Under the front edge of a slide stainer's lid, a visible strip takes the lid when it shuts and hides the beam behind. The beam has an upright rib, 1008 mm long, whose top is the height datum. The rib lies 9 to 15 mm behind the machine's front plane and has M3 threads along its middle, at 160 and 480 mm to each side of centre.

The lid's 5 mm thick edge lands 0.2 to 5.2 mm behind the front plane and rests there with about 12 N at the handle; its length will be trimmed to suit. Fixed front panels begin 21 mm below the rib's top and drawer fronts 23.5 mm below it, all with their faces 3 mm behind the front plane. Inside, the moving gantry's leg passes 20 mm behind the front plane, and its cover, from 16 mm back, 4 mm above the rib's top. Hands, solvent drips and soapy water reach the strip daily. Two hundred are needed a year.

The strip is seen, touched and splashed, so I choose 304 stainless steel, polished, which has no paint for the lid to wear through. It is 1 mm sheet, laser-cut and folded once along its 1008 mm length.

The top leg is 18 mm deep. It covers the rib and runs 3 mm past its back. The front leg drops 21 mm from the top surface and ends 1 mm above the fixed panels and 3.5 mm above the drawer fronts. It hides the beam and stiffens the edge where the lid lands, since that edge stands 9 mm out from the rib.

The fold has a 1 mm inner radius, so its outside is rounded to 2 mm. That does nothing for the cut edges, which leave the laser square, and the front leg's lower one stands 3 mm proud of the panels, where fingers meet it. So all cut edges are deburred and rounded to 0.3 mm while the blank is still flat. The program leaves this rounding out, and a note on the drawing calls for it. Four 3.4 mm holes match the rib's threads. The screw heads stay about 4 mm behind the lid's edge.

The part in build123d (millimetres):

```python
"""Sill.

The origin lies on the floor, under the middle of the machine's front plane; the top of the beam's rib, the height datum, is at z = 307.
Most constants and screws below place other parts of the machine; of the screws, only the "sill" group shapes this part.
"""

import math
from build123d import *

X, Y, Z, CUT = Vector(1, 0, 0), Vector(0, 1, 0), Vector(0, 0, 1), Mode.SUBTRACT
SIDES = (-1, 1)
HALF = 525
BACK = 610
TOP = 582
PANEL = 12
INSET = 3
SILL_X, SILL_Z, SILL_TOP, SILL_T = 504, 287, 308, 1
WALL_Y = 566
STEEL, THIN, LEG = 2, 1.5, 3  # sheet thicknesses; each bend has an inner radius of one thickness
BASE_Z = 36
RIM_Z = 106
UPPER_X, FRAME_X = HALF - INSET, HALF - PANEL - STEEL  # the side covers above the step, inner face of the side frames
BEZEL_X = -63
BEZEL_TOP = 240
BEZEL_GAP = 5
WINDOW_W = 220
WINDOW_Z = 139
TILT_AT = (PANEL + 4, BEZEL_TOP + BEZEL_GAP / 2)
TILT_X = [BEZEL_X + s * 140 for s in SIDES]
PITCH, ROW_PITCH = 66.5, 146
COLUMNS = [-402 + k * PITCH for k in range(12)]
ROWS = [125 + k * ROW_PITCH for k in range(3)]
LOAD = COLUMNS[:2]
UNLOAD = COLUMNS[9:]
WASH = COLUMNS[7:]
DECK_Z = 113
DECK_HALF = 71
TANK_H = 110
PAN_Y = (ROWS[0] - 69.5, ROWS[0] + 69.5)
PAN_TOP = 132
RACK_Z = 139
WIRE = 1.6
HANGER_RISE = 20
V_SEAT = WIRE / 2 * math.sqrt(2)  # the wire's middle above the root of a V
EAR_Z = DECK_Z + TANK_H + V_SEAT - RACK_Z
DRAWERS = {"load": (sum(LOAD) / 2, PITCH + 8.75), "unload": (sum(UNLOAD) / 3, 1.5 * PITCH + 8.75)}
SLIDE_WALLS = [(x + s * half, s) for x, half in DRAWERS.values() for s in SIDES]  # inner face, and the way out
FRONT_T = 28
RUNNER_T = 10
RUNNER_Y = 34
RUNNER_Z = 61
DRAWER_SENSOR_Y = 180
BASIN_Y = (ROWS[0] + DECK_HALF, 492)
BASIN_Z = 84.5
SPLASH = (25, 250)
MANIFOLD = 25
DRAIN_AT = (-380, 440)
DRAIN_Z = 62
SEAL_T = 1.5
WATER_Z = BASIN_Z - SEAL_T - MANIFOLD / 2
HOSE_X = (420, 480)
VALVE_AT = Vector(HOSE_X[1], 250, WATER_Z)
HOOK_X, HOOK_Y = COLUMNS[0], ROWS[2]
ARM_X = HOOK_X + 105  # outer face of the arm cover
X_RANGE, Y_RANGE, Z_RANGE = (-6, 752), (-295, 3), (-123, 2)
RAIL_H = 13
CARRIAGE_L = 35
ANGLE_T = 6
FRONT_BEAM_Y = (9, 49)
REAR_BEAM_TOP = 270
FRONT_BEAM_TOP, FRONT_RAIL_Y, REAR_RAIL_Y = SILL_Z + ANGLE_T, 40, 502
FRONT_CAR, REAR_CARS = [ARM_X - 24], [ARM_X - 55, ARM_X - 5]
X_BELT_Y, X_MOTOR, X_IDLER, X_TEETH = 532, -450, 483, 36
Y_BELT_Z, Y_MOTOR, Y_IDLER, Y_TEETH, Y_SPACER = 388, 520, 50, 20, 25
ARM_Y = (23, 551)
ARM_Z = (340, 410)
ARM_T = 12
ARM_FACE, Y_RAIL_Z, Y_CAR = ARM_X - THIN - ARM_T, 355, HOOK_Y + 8
HEAD_T = 8
HEAD_Y = (HOOK_Y - 5, HOOK_Y + 50)
HEAD_BACK = ARM_FACE - RAIL_H
HEAD_FACE, Z_RAIL_Y, Z_CAR = HEAD_BACK - HEAD_T, HOOK_Y + 33, 460
TOWER_W = 86
TOWER_Y = HOOK_Y - 82
BLOCK_T = 30
MODULE = 1
PINION_TEETH = 24
HOOK_FACE = HEAD_FACE - RAIL_H - BLOCK_T
GEAR_RACK_H = 12
GEAR_RACK_Z = (367, 507)
GEAR_Y = HOOK_Y + 9
PINION_Z = 375
PITCH_LINE = HOOK_FACE + GEAR_RACK_H - MODULE
PINION_X, Z_MOTOR_Y = PITCH_LINE + MODULE * PINION_TEETH / 2, HEAD_Y[0] - STEEL
CARRY = 117  # lift of a rack in transit
HOOK_V = RACK_Z + EAR_Z + HANGER_RISE + CARRY - V_SEAT
FORK_Z = (RACK_Z + CARRY, RACK_Z + CARRY + 12, HOOK_V + 9, HOOK_V + 23)
CLAMP_X = ARM_X - 30
CLAMP_SCREWS = 15
X_CHAIN = dict(at=(30, 534, BASE_Z), end=ARM_X - 30, high=15, wide=24, r=38)
Y_CHAIN = dict(at=(ARM_X - 9, 230, ARM_Z[1]), end=HOOK_Y - 45, high=10, wide=12, r=15)
HOOD_T = 5
HOOD_R = 170
HOOD_LEAN = 3
HOOD_NOSE = -5
HOOD_CENTRE = (HOOD_NOSE + HOOD_R, TOP - HOOD_R)
LEAN = Vector(0, -math.sin(math.radians(HOOD_LEAN)), math.cos(math.radians(HOOD_LEAN)))  # up the hood's front
OUT = X.cross(LEAN)
KNEE = Vector(0, *HOOD_CENTRE) + OUT * HOOD_R  # where the straight front meets the curve
HANDLE_AT = KNEE - LEAN * 49
HANDLE_L = 96
HINGE_AT = (WALL_Y - 0.5, TOP + 4)
HINGE_X = (-400, 0, 400)
STRUT_FOOT = (520, 345)
FLAG_AT = (474, 517)
BAY_Y = WALL_Y + STEEL
SUPPLY_AT = (-290, 215)
BOARD_AT = (-30, 190)
FAN_AT = (280, 335)
BOARD_T = 1.6
STANDOFF = 6
BOARD_POSTS = [*[(85 * i, 45 * j) for i in SIDES for j in SIDES], (7, -34)]  # the fifth carries the sockets
FAN_T = 25
FAN_HOLES = 105
FAN_POST = 16
FILTER_AT = (FAN_AT[0], 192)
FILTER = (320, 150, 25)
SENSOR_HOLE = (146, 92)


def place(at, z=Z, x=None):
    return Plane(at, x_dir=x, z_dir=z).location


def grid(at, u, v):
    return [Vector(at) + u * (i / 2) + v * (j / 2) for i in SIDES for j in SIDES]


def guide(cars, along, up, travel, pitch):
    first, last = Vector(cars[0]) + along * travel[0], Vector(cars[-1]) + along * travel[1]
    return dict(at=(first + last) / 2, along=along, up=up, length=(last - first).length + CARRIAGE_L - 1, cars=[Vector(c) for c in cars], pitch=pitch)


def rail_holes(g):
    count = int((g["length"] - 16) // g["pitch"])
    return [g["at"] + g["along"] * g["pitch"] * (k - count / 2) for k in range(count + 1)]


GUIDES = {"Front rail": guide([(x, FRONT_RAIL_Y, FRONT_BEAM_TOP) for x in FRONT_CAR], X, Z, X_RANGE, 75),
          "Rear rail": guide([(x, REAR_RAIL_Y, REAR_BEAM_TOP) for x in REAR_CARS], X, Z, X_RANGE, 75),
          "Arm rail": guide([(ARM_FACE, Y_CAR, Y_RAIL_Z)], Y, -X, Y_RANGE, 75),
          "Lift rail": guide([(HEAD_FACE, Z_RAIL_Y, Z_CAR)], Z, -X, Z_RANGE, 25)}
IDLERS = [place((X_IDLER, X_BELT_Y, REAR_BEAM_TOP), Z, -X), place((ARM_FACE, Y_IDLER, Y_BELT_Z), -X, Y)]
CLAMPS = [place((CLAMP_X, X_BELT_Y - X_TEETH / math.pi, REAR_BEAM_TOP + RAIL_H), -Z, -X), place((HEAD_BACK, Y_CAR, Y_BELT_Z - Y_TEETH / math.pi), X, Y)]
MOTORS = [place((X_MOTOR, X_BELT_Y, REAR_BEAM_TOP - ANGLE_T), Z, -Y), place((ARM_FACE - Y_SPACER, Y_MOTOR, Y_BELT_Z), X, -Y), place((PINION_X, Z_MOTOR_Y, PINION_Z), Y, X)]
AIM, PERCH = Vector(0, 1, -1).normalized(), Vector(0, 44.5, SILL_Z - 2 * THIN)  # the axis of the brackets' bend
PERCHES, SENSOR_AT = LOAD + UNLOAD, PERCH + AIM * 2 * THIN + AIM.cross(X) * 10
SENSORS = {**{f"rack {k + 1}": place(SENSOR_AT + X * x, AIM, X if x < 0 else -X) for k, x in enumerate(PERCHES)},
           "load": place((SLIDE_WALLS[1][0], DRAWER_SENSOR_Y, SENSOR_HOLE[1]), -X, -Y), "unload": place((SLIDE_WALLS[2][0], DRAWER_SENSOR_Y, SENSOR_HOLE[1]), X, -Y),
           "x home": place((ARM_X - 78, X_BELT_Y, REAR_BEAM_TOP), Z, -X), "y home": place((ARM_FACE, HEAD_Y[1] - 1, ARM_Z[1] - 6), -X, Y),
           "z home": place((HEAD_FACE, GEAR_Y - 2, GEAR_RACK_Z[1] - 7), -X, -Y), "hood": place((FLAG_AT[0], WALL_Y, FLAG_AT[1]), -Y, -X)}


def on(location, *points):
    return [(location * Pos(p)).position for p in points]


def seats(name, grip):
    g = GUIDES[name]
    return [p for c in g["cars"] for p in grid(c + g["up"] * (RAIL_H + grip), g["along"] * 15, g["along"].cross(g["up"]) * 20)]


def motor_holes(k, grip):
    return on(MOTORS[k], *grid((0, 0, grip), X * 31, Y * 31))  # NEMA 17


def fix(kind, d, length, way, points):
    """Like screws: each has its head's seat at a point, and its head toward way."""
    return [(f"{kind} screw M{d}x{length}" if kind != "Tapping" else f"Tapping screw {d}x{length}", d, length, Vector(way), Vector(p)) for p in points]


def sensor_screws(*names):
    return [s for n in names for s in fix("Cap", 3, 8 if "rack" in n else 10, Plane(SENSORS[n]).z_dir, on(SENSORS[n], (-6, 0, 4.8)))]


FLANGE_Z, POST_Y = BASE_Z + STEEL, PANEL + STEEL
SCREWS = {
    "frames": fix("Button", 4, 6, Z, [(s * 498, y, FLANGE_Z) for s in SIDES for y in (50, 300, 545)]),
    "slide walls": fix("Button", 4, 6, Z, [(x + s * 15, y, FLANGE_Z) for x, s in SLIDE_WALLS for y in (70, 460)]),
    "pan": fix("Button", 4, 6, Y, [(x + s * 15, PAN_Y[0] + THIN, PAN_TOP + 13) for x, s in SLIDE_WALLS[1:3]]),
    "basin": fix("Button", 4, 8, -Y, [(x + PITCH / 2, BASIN_Y[1] - THIN, SPLASH[1] - 10) for x in WASH[::3]]),
    "drain": fix("Button", 4, 8, Y, [(DRAIN_AT[0] + s * 24, BACK + STEEL, DRAIN_Z) for s in SIDES]),
    "valve": fix("Button", 4, 6, Z, [(VALVE_AT.X - 25, VALVE_AT.Y + s * 15, FLANGE_Z) for s in SIDES]),
    "front beam": fix("Button", 4, 10, Z, [(s * 494, y, FRONT_BEAM_TOP) for s in SIDES for y in (26, 41)]),
    "rear beam": fix("Button", 4, 10, Z, [(s * 499, y, REAR_BEAM_TOP) for s in SIDES for y in (514, 540)]),
    **{name: fix("Cap", 3, 8, g["up"], [p + g["up"] * 3.5 for p in rail_holes(g)]) for name, g in GUIDES.items()},
    "front foot": fix("Button", 3, 6, Z, seats("Front rail", LEG)),
    "rear foot": fix("Button", 3, 6, Z, seats("Rear rail", LEG)),
    "head": fix("Cap", 3, 12, -X, seats("Arm rail", HEAD_T + 1)),
    "hook": fix("Cap", 3, 35, -X, seats("Lift rail", BLOCK_T + STEEL)),
    "x motor": fix("Button", 3, 10, Z, motor_holes(0, ANGLE_T)),
    "y motor": fix("Countersunk", 3, 40, X, motor_holes(1, Y_SPACER + ARM_T)),
    "z motor": fix("Button", 3, 6, Y, motor_holes(2, STEEL)),
    "x idler": fix("Button", 4, 8, Z, on(IDLERS[0], (22, 0, LEG), (32, 0, LEG))),
    "y idler": fix("Button", 4, 8, -X, on(IDLERS[1], (22, 0, LEG), (32, 0, LEG))),
    "x clamp": fix("Tapping", 2.9, 9.5, Z, on(CLAMPS[0], *[(s * CLAMP_SCREWS / 2, 5.5, -LEG) for s in SIDES])),
    "y clamp": fix("Tapping", 2.9, 16, -X, on(CLAMPS[1], *[(s * CLAMP_SCREWS / 2, 5.5, -HEAD_T) for s in SIDES])),
    "legs": [s for y, way in zip(ARM_Y, (-Y, Y)) for s in fix("Button", 4, 12, way, [Vector(ARM_FACE + ARM_T / 2, y, z) + way * LEG for z in (350, 400)])],
    "arm cover": fix("Button", 3, 6, X, [(ARM_X, y, z) for y, z in ((33, 388), (60, 364), (335, 404), (335, 368), (524, 377), (543, 390))]),
    "carrier": fix("Button", 3, 6, Y, [(X_CHAIN["end"] + s * 10, ARM_Y[1] + LEG + STEEL, 310) for s in SIDES]),
    "lift bracket": fix("Button", 3, 10, -Y, [(HEAD_BACK - HEAD_T / 2, Z_MOTOR_Y, z) for z in (333, 417)]),
    "guide": fix("Button", 3, 8, Y, [(HEAD_BACK - HEAD_T / 2, HEAD_Y[1] + STEEL, z) for z in (FORK_Z[3] - 58, FORK_Z[3] - 8)]),
    "gear rack": fix("Button", 3, 6, -X, [(HOOK_FACE - STEEL, GEAR_Y, z) for z in (380, 436, 492)]),
    "tower": fix("Button", 3, 8, Y, [(HEAD_BACK - HEAD_T / 2, HEAD_Y[1] + THIN, z) for z in (492, 508)]),
    "cheeks": fix("Button", 3, 5, -Y, [(ARM_X - TOWER_W / 2 + s * 28, TOWER_Y, z) for s in SIDES for z in (468, 492)]),
    "x chain": fix("Button", 3, 6, Z, [Vector(X_CHAIN["at"]) + (-12, 0, 2)]),
    "y chain": fix("Button", 3, 6, Z, [Vector(Y_CHAIN["at"]) + (0, 12, 2)]),
    "perches": fix("Button", 3, 6, -Z, [(x + s * 15.5, 35, SILL_Z - THIN) for x in PERCHES for s in SIDES]),
    "rack sensors": sensor_screws(*list(SENSORS)[:5]), "drawer sensors": sensor_screws("load", "unload"),
    **{name: sensor_screws(name) for name in ("x home", "y home", "z home", "hood")},
    "sill": fix("Button", 3, 6, Z, [(x, FRONT_BEAM_Y[0] + ANGLE_T / 2, SILL_TOP) for x in (-480, -160, 160, 480)]),
    "posts": fix("Button", 4, 8, Y, [(x + s * 15, POST_Y, z) for x, s in SLIDE_WALLS for z in (80, 240)]),
    "corners": fix("Button", 4, 8, Y, [(s * 498, POST_Y, z) for s in SIDES for z in (80, 240)]),
    "tilt fixed": fix("Button", 4, 8, Y, [(x + s * 12, POST_Y, TILT_AT[1] + 13) for x in TILT_X for s in SIDES]),
    "tilt leaves": fix("Button", 4, 8, Y, [(x + s * 12, POST_Y, TILT_AT[1] - 13) for x in TILT_X for s in SIDES]),
    "screen": fix("Button", 4, 8, Y, grid((BEZEL_X, POST_Y, WINDOW_Z), X * (WINDOW_W + 30), Z * 110)),
    **{f"{name} front": fix("Button", 4, 8, Y, grid((x, FRONT_T + STEEL, 177), X * (2 * half - 60), Z * 54)) for name, (x, half) in DRAWERS.items()},
    **{f"{name} strike": fix("Tapping", 2.9, 9.5, Y, [(x + s * 12, FRONT_T + 1.2, BASE_Z + 8) for s in SIDES]) for name, (x, half) in DRAWERS.items()},
    **{f"{name} tray": [c for s in SIDES for c in fix("Button", 4, 5, -X * s, [(x + s * (half - RUNNER_T - STEEL), RUNNER_Y + y, RUNNER_Z) for y in (35, 265)])] for name, (x, half) in DRAWERS.items()},
    "runners": [c for x, s in SLIDE_WALLS for c in fix("Button", 4, 5, X * s, [(x + s * STEEL, RUNNER_Y + y, RUNNER_Z) for y in (60, 280)])],
    "catches": fix("Button", 3, 8, Z, [(x + s * 12, FRONT_T + 10, BASE_Z + 3) for x, half in DRAWERS.values() for s in SIDES]),
    "wall": fix("Button", 4, 6, Y, [(s * 498, BAY_Y, z) for s in SIDES for z in (125, 275, 420)]),
    "supply": fix("Button", 4, 5, -Y, grid((SUPPLY_AT[0], WALL_Y, SUPPLY_AT[1]), X * 150, Z * 50)),
    "board": fix("Button", 3, 6, Y, [(BOARD_AT[0] - x, BAY_Y + STANDOFF + BOARD_T, BOARD_AT[1] + y) for x, y in BOARD_POSTS]),
    "filter box": fix("Button", 4, 6, Y, grid((FILTER_AT[0], BAY_Y + THIN, FILTER_AT[1] - 12), X * (FILTER[0] + 16), Z * 110)),
    "fan": fix("Countersunk", 4, 35, Y, grid((FAN_AT[0], BAY_Y + FAN_POST + FAN_T, FAN_AT[1]), X * FAN_HOLES, Z * FAN_HOLES)),
    "rear panel": fix("Button", 4, 6, Y, [(x, BACK + THIN, z) for z in (RIM_Z - 9, TOP - 13) for x in (-490, -160, 160, 490)]),
    "door": fix("Button", 3, 5, Y, grid((FILTER_AT[0], BACK + 2 * THIN, FILTER_AT[1]), X * (FILTER[0] + 18), Z * 100)),
    "covers": [c for s in SIDES for c in fix("Button", 4, 14, X * s, [(s * UPPER_X, y, z) for y, z in ((80, 227), (180, 227), (480, 267))])],
    "hood leaves": fix("Button", 4, 12, Z, [(x + s * 16, HINGE_AT[0] - 21, TOP + STEEL) for x in HINGE_X for s in SIDES]),
    "wall leaves": fix("Button", 4, 6, Z, [(x + s * 16, HINGE_AT[0] + 21, TOP + STEEL) for x in HINGE_X for s in SIDES]),
    "struts": [c for s in SIDES for c in fix("Button", 5, 8, X * s, [(s * (FRAME_X + STEEL), *STRUT_FOOT)])],
    "handle": fix("Button", 4, 12, -OUT, [HANDLE_AT - OUT * (HOOD_T + 0.8) + X * (s * HANDLE_L / 2) for s in SIDES]),
}
CLEARANCE = {2.9: 3.4, 3: 3.4, 4: 4.5, 5: 5.5}
SINK = 2.24


def block(x, y, z, mode=Mode.ADD):
    with Locations(tuple(sum(span) / 2 for span in (x, y, z))):
        Box(*[abs(b - a) for a, b in (x, y, z)], mode=mode)


def flange(corner, along, back, out, long, t=STEEL, r=None):
    """A square bend and its leg. The outer corner runs from corner by along; the sheet lies toward back, the leg stands long toward out."""
    r = r or t
    with BuildSketch(Plane(corner, x_dir=back, z_dir=back.cross(out))) as section:
        with Locations((r + t, r + t)):
            Circle(r + t)
            Circle(r, mode=CUT)
        Rectangle(r + t, r + t, align=Align.MIN, mode=Mode.INTERSECT)
        with Locations((0, r + t)):
            Rectangle(t, long - r - t, align=Align.MIN)
    extrude(section.sketch, along.length, dir=along)


def holes(keys, tool, shift=(0, 0, 0), mode=CUT):
    add([place(at - shift, way) * tool(name, d, length) for key in keys for name, d, length, way, at in SCREWS[key]], mode=mode)


def pin(d, length, top=0):
    return Solid.make_cylinder(d / 2, length, Plane((0, 0, top - length)))


def clear(*keys, shift=(0, 0, 0)):
    sunk = lambda d: pin(CLEARANCE[d], 20) + Solid.make_cone(0, SINK * d / 2, SINK * d / 2, Plane((0, 0, -SINK * d / 2)))
    holes(keys, lambda name, d, length: sunk(d) if "Countersunk" in name else pin(CLEARANCE[d], length + 1), shift)


with BuildPart() as sill:  # drawing note: all cut edges deburred and rounded to 0.3, which is not modelled
    block((-SILL_X, SILL_X), (2 * SILL_T, FRONT_BEAM_Y[0] + ANGLE_T + 3), (SILL_TOP - SILL_T, SILL_TOP))
    flange((-SILL_X, 0, SILL_TOP), X * 2 * SILL_X, Y, -Z, SILL_TOP - SILL_Z, SILL_T)
    clear("sill")

result = sill.part
```
